- Draws back a sprung hook that holds a drone's parcel, and sets the latch's closed position.
- Datum: the shaft's axis; x outward, z up. The shaft is 7.94 mm, up to 8.02.
- The hook has an upright lug, inner face at x = 4, from z = -35 to -17. A 42 degree turn must push it 17.6 mm outward.
- A parcel being loaded drives the hook outward by itself; the shaft must not turn then.
- A fixed block has its inner face at x = 7 and its lower edge at z = 15. The latch must stop on it about 2 degrees past closed.
- Room along the shaft: 5.2 mm.
- A stalled servo can put 2.2 N m on one crank.
- Dry outdoor use. 40 a year.

The crank only touches the lug from inside and never grips it, so a parcel can push the hook away without turning the shaft.

The pushing arm is 27 mm long and points almost straight down when closed, 0.3 mm short of the lug. A turn of 42 degrees then carries its round tip 17.6 mm past the lug's closed face. A second arm, 18 mm long and pointing up, meets the block at -2 degrees.

At stall the tip pushes with 2,200 / 27 = 81 N. At the hub's edge, 20 mm from it, the 6 x 4 mm arm sees 81 x 20 / 24 = 68 MPa, well under the yield of 6061-T6. That is why I mill it from aluminium, 4 mm thick to run free in the 5.2 mm.

A 2 mm cross pin fixes it to the shaft. Its hole runs midway between the arms, where the 14 mm hub is open to a drill.

The part in build123d (millimetres):

```python
"""Crank. Its arm only pushes the hook's lug, so that a parcel can be snapped in without turning the servo.

Drawn closed and lying flat: x is outward, y is the brief's z (up), and z runs along the shaft.
"""

import math
from build123d import *

LEAD_IN = 0.4  # chamfer at both ends of the bore
ARM_T, TIP_D, HUB_D = 4, 6, 14  # thickness, width of both arms, hub diameter
SHAFT_BORE = 8.1
PIN_D = 2
CRANK_L = 27
CRANK_ANGLE = 271.5
CRANK_PIN_ANGLE = 175
TAIL_L, TAIL_ANGLE = 18, 79  # the crank's tail, which stops on the fixed block


def polar(r, angle):
    return r * math.cos(math.radians(angle)), r * math.sin(math.radians(angle))


def cross_hole(z, angle=90):
    return Location(Plane((0, 0, z), z_dir=(*polar(1, angle), 0)))


def shaft_bore(d, length):
    """A bore on the z axis, with a lead-in at each end."""
    r = d / 2
    with BuildSketch(Plane.XZ) as section:
        Polygon((0, 0), (r + LEAD_IN, 0), (r, LEAD_IN), (r, length - LEAD_IN), (r + LEAD_IN, length), (0, length), align=None)
    return section.sketch


with BuildPart() as crank:
    with BuildSketch() as outline:
        Circle(HUB_D / 2)
        for length, angle in ((CRANK_L, CRANK_ANGLE), (TAIL_L, TAIL_ANGLE)):
            SlotCenterPoint(polar(length / 2, angle), polar(length, angle), TIP_D)
        fillet([v for v in outline.vertices() if abs(math.hypot(v.X, v.Y) - HUB_D / 2) < 0.01 and abs(v.Y) > 1], 3.2)
    extrude(amount=ARM_T)
    revolve(shaft_bore(SHAFT_BORE, ARM_T), Axis.Z, mode=Mode.SUBTRACT)
    with Locations(cross_hole(ARM_T / 2, CRANK_PIN_ANGLE)):
        Cylinder(PIN_D / 2, 2 * HUB_D, mode=Mode.SUBTRACT)

result = crank.part
```
